This soft cover goes over the steel lever of a hand riveter, takes up to 600 N from oily hands, and also carries a locking wire loop and a flat wrench; 100,000 are needed a year. Measured from the centre of the lever's curved back, with angles from upright toward the free end, the lever is a channel 21 mm wide and 12 mm deep with 2.5 mm walls (forward of −1.8° they deepen, to 14 mm at the cover's front edge at −3.1°), a back radius of 318 mm, its end at 18.6° and notches 0.8 mm deep in its lower edges at 15.6°. The loop's 2.5 mm wire hinges across the grip at radius 302 mm and 18.2° and must stay at any angle, while the wrench's shank, 11 × 1.5 mm and 31 mm long, enters from the front at radius 297 mm and −4.5°, rising at 31° between the lever's walls, and is pulled out by hand.

Everything here is held by stretch, so the grip is one TPE moulding, soft enough to strip off a curved core and to push onto the lever. The cavity is 0.3 mm a side smaller than the steel, and a bead inside drops into the lever's notches so that the grip doesn't creep off.

Along the hand the outside is 26 mm wide and about 17 mm deep, which leaves roughly 2.5 mm over the steel. The front swells to 29 mm and gives the hand a shoulder. The faces are crowned by 3° for draft.

Under the free end an 8 mm wide lug has a 2.3 mm hole. The 2.5 mm wire is tight in it, and friction keeps the loop where it is put. The wrench's slot, 10.4 × 1.35 mm, is likewise smaller than the strip, so it grips without a catch.

CAD program (FreeCAD, mm):

```python
"""Upper grip. The origin is the tip of the riveter's nose, with x toward the lever's free end and z up; the lever's curved back is centred on LEVER_CENTRE (x, z)."""

from math import cos, radians, sin, tan
import FreeCAD as App
import Part
from FreeCAD import Vector

SHEET, LEVER_W, LEVER_BEND = 2.5, 21, 4
HEEL_TOP = 160.5  # where the deep part of its walls ends
LEVER_CENTRE, LEVER_R, LEVER_H, LEVER_RISE, LEVER_END = (170, -220), 318, 12, 6, 18.6
LEVER_HEEL = (116, 69.5)
LOOP_PIVOT = (264, 66.8)
LUG_R, LUG_W = 5.2, 8
LUG_HOLE = 2.3  # tight on the wire, so that the loop stays where it is put
WRENCH_BEND = (146.5, 76.3)
WRENCH_SLOPE = 31
WRENCH_T = 1.5
WRENCH_W = 11
WRENCH_SHANK = 31
GRIP_TIGHT, SLOT_TIGHT = 0.3, 0.15  # the first a side on the lever and the wrench's edges, the second on the wrench's whole thickness
BARB_R, BARB_H, BARB_BACK = 2.5, 0.8, 3  # the grip's bead drops into the lever's notches, so many degrees from the lever's end
UPPER_ROWS = [(-3.1, 10.7, 12.3, 28, 1), (-2.35, 12.4, 12.7, 29, 1), (-1.6, 10.7, 12, 28.5, 0), (-0.7, 8.8, 11, 27, 0), (0.6, 8.5, 9.9, 26, 0),
              *[(angle, 8.5, 8.8, 26, 0) for angle in (2.5, 5, 8, 11, 14)], (17, 8.5, 8.5, 26, 0), (19.3, 8.5, 8.2, 26, -6)]

WRENCH = App.Placement(Vector(WRENCH_BEND[0], 0, WRENCH_BEND[1]), App.Rotation(Vector(0, 1, 0), -WRENCH_SLOPE))


def on_lever(radius, angle):
    """A point of the side view, so many degrees along the handle's arc."""
    return Vector(LEVER_CENTRE[0] + radius * sin(radians(angle)), 0, LEVER_CENTRE[1] + radius * cos(radians(angle)))


def across(edges, half):
    """The outline of a side view, extruded to both sides of the middle."""
    face = Part.Face(Part.Wire(edges))
    return face.extrude(Vector(0, 2 * half, 0)).translated(Vector(0, -half, 0))


def fillet_at(shape, point, radius):
    """Rounds the edge whose middle is nearest to the point."""
    edge = min(shape.Edges, key=lambda e: e.CenterOfMass.distanceToPoint(point))
    return shape.makeFillet(radius, [edge])


def lever_form(inset):
    """The solid that the channel wraps, past its end; inset from the outside."""
    top, half = LEVER_R - inset, LEVER_W / 2 - inset
    start, end = on_lever(top, -LEVER_RISE), on_lever(top, LEVER_END + 4)
    back = Part.Arc(start, on_lever(top, 0), end).toShape()
    rest = Part.makePolygon([end, Vector(290, 0, 20), Vector(start.x, 0, 20), start])
    form = across([back] + rest.Edges, half)
    arcs = [edge for edge in form.Edges if isinstance(edge.Curve, Part.Circle)]
    return form.makeFillet(LEVER_BEND + SHEET - inset, arcs)


def lever_side():
    """The trimmed outline of the channel's walls, from the heel to the end."""
    inner = LEVER_R - LEVER_H
    heel = Vector(LEVER_HEEL[0], 0, LEVER_HEEL[1])
    start = on_lever(inner, 0)
    heel_top = Vector(HEEL_TOP, 0, start.z)
    end = on_lever(inner, LEVER_END)
    bottom = Part.makePolygon([heel, heel_top, start])
    arc = Part.Arc(start, on_lever(inner, LEVER_END / 2), end).toShape()
    rest = Part.makePolygon([end, on_lever(LEVER_R + 20, LEVER_END), Vector(LEVER_HEEL[0], 0, 110), heel])
    side = across(bottom.Edges + [arc] + rest.Edges, LEVER_W)
    side = fillet_at(side, heel_top, 25)
    side = fillet_at(side, end, 3)
    notch = Part.makeCylinder(
        BARB_R, 2 * LEVER_W,
        on_lever(inner - BARB_R + BARB_H, LEVER_END - BARB_BACK) - Vector(0, LEVER_W, 0),
        Vector(0, 1, 0),
    )
    return side.cut(notch)


def grip_section(above, below, width, top_r, bottom_r):
    half, crown = width / 2, width / 2 * tan(radians(3))
    points = [Vector(0, 0, -below), Vector(0, half, crown - below), Vector(0, half, above - crown), Vector(0, 0, above),
              Vector(0, -half, above - crown), Vector(0, -half, crown - below), Vector(0, 0, -below)]
    radii = [0, bottom_r, top_r, 0, top_r, bottom_r, 0]
    edges = []
    last = points[0]
    for i in range(1, len(points)):
        corner, radius = points[i], radii[i]
        if radius == 0:
            edges.append(Part.LineSegment(last, corner).toShape())
            last = corner
            continue
        to_before = (points[i - 1] - corner).normalize()
        to_after = (points[i + 1] - corner).normalize()
        inward = (to_before + to_after).normalize()
        half_angle = to_before.getAngle(to_after) / 2
        reach = radius / tan(half_angle)
        start, end = corner + to_before * reach, corner + to_after * reach
        middle = corner + inward * (radius / sin(half_angle) - radius)
        edges.append(Part.LineSegment(last, start).toShape())
        edges.append(Part.Arc(start, middle, end).toShape())
        last = end
    return Part.Wire(edges)


def grip_outside(radius, rows, top_r, bottom_r, end_r):
    """A loft along a handle's arc; its sections are crowned for draft."""
    sections = []
    for angle, above, below, width, lean in rows:
        section = grip_section(above, below, width, top_r, bottom_r)
        section.Placement = App.Placement(on_lever(radius, angle), App.Rotation(Vector(0, 1, 0), angle + lean))
        sections.append(section)
    # one half, rounded at its ends and mirrored
    half = Part.makeLoft(sections, True, False, False, 8).common(Part.makeBox(800, 40, 800, Vector(-400, 0, -400)))
    end = max(half.Faces, key=lambda face: face.CenterOfMass.x)
    half = half.makeFillet(end_r, [edge for edge in end.Edges if edge.CenterOfMass.y > 0.01])
    end = min(half.Faces, key=lambda face: face.CenterOfMass.x)
    half = half.makeFillet(1.8, [edge for edge in end.Edges if edge.CenterOfMass.y > 0.01])
    return half.fuse(half.mirror(Vector(0, 0, 0), Vector(0, 1, 0)))


def wrench_box(length, width, height, bottom):
    """A box along the wrench's shank, from its bend."""
    box = Part.makeBox(length, width, height, Vector(0, -width / 2, bottom))
    box.Placement = WRENCH
    return box


def upper_grip_room():
    # For the lever, with a lipped slot that grips the wrench
    lip_h, slot_h = 2 * WRENCH_T + 3.4, WRENCH_T - SLOT_TIGHT
    lip = wrench_box(17, LEVER_W - 2 * SHEET - 1, lip_h, -lip_h / 2)
    slot = wrench_box(WRENCH_SHANK, WRENCH_W - 2 * GRIP_TIGHT, slot_h, WRENCH_T / 2 - slot_h / 2)
    relief = wrench_box(WRENCH_SHANK - 8, WRENCH_W / 2, 6, WRENCH_T / 2)
    return lever_form(GRIP_TIGHT).common(lever_side()).cut(lip).fuse(slot).fuse(relief)


def upper_grip_outside():
    # lug for the lock loop
    centre = Vector(LOOP_PIVOT[0], 0, LOOP_PIVOT[1] + 1.5)
    profile = [(0, -LUG_W / 2), (LUG_R - 0.2, -LUG_W / 2), (LUG_R, 0), (LUG_R - 0.2, LUG_W / 2), (0, LUG_W / 2), (0, -LUG_W / 2)]
    outline = Part.makePolygon([centre + Vector(x, y, 0) for x, y in profile])
    lug = Part.Face(outline).revolve(centre, Vector(0, 1, 0), 360)
    rims = [edge for edge in lug.Edges if abs(abs(edge.CenterOfMass.y) - LUG_W / 2) < 0.01]
    lug = lug.makeFillet(1, rims)
    hole = Part.makeCylinder(LUG_HOLE / 2, LUG_W, Vector(LOOP_PIVOT[0], -LUG_W / 2, LOOP_PIVOT[1]), Vector(0, 1, 0))
    return grip_outside(LEVER_R - LEVER_H / 2, UPPER_ROWS, 7.5, 4.2, 4).fuse(lug).cut(hole)


result = upper_grip_outside().cut(upper_grip_room()).removeSplitter()
Part.show(result)
```
